A robot's reset button must not be pressed by accident, so it sits at the bottom of a round recess in the steel rear panel. This part closes the recess and carries the button.
- The recess is a steel tube, 60 mm outside with a 2 mm wall. The part closes its inner end, square to the axis, and stays there for good.
- The button sits on the tube's axis. Its thread is M19 × 1, its head is 22 mm across, and a 22 mm hexagon nut holds it from behind; the thread is 12 mm long.
- A firm thumb pushes it with about 50 N.
- Indoor air with some disinfectant mist; painted together with the panel.

A flat ring does this job. I cut it by laser from 1.5 mm DC01, a mild sheet that welds readily to the steel tube.

The outside is 60 mm, the same as the tube. The ring therefore covers the whole 2 mm end of the wall, lines up by eye or finger, and leaves an edge that can be welded from outside, with no bead in the visible recess.

The hole is 19.3 mm, which gives the M19 thread 0.3 mm of play and still leaves the 22 mm head a land of 1.35 mm all round. With 1.5 mm of sheet and a 3 mm nut, the 12 mm thread has ample length. The sheet spans only 56 mm inside the tube, so a 50 N thumb asks little of it, and ribs or a flange would add nothing.

CAD program (CadQuery, mm):

```python
"""Cup floor."""

import cadquery as cq

SKIN = 1.5
CUP_D = 60
BUTTON_D = 19

bore = BUTTON_D + 0.3
outside = CUP_D
height = SKIN

result = cq.Workplane("XY").circle(outside / 2).circle(bore / 2).extrude(height)
```
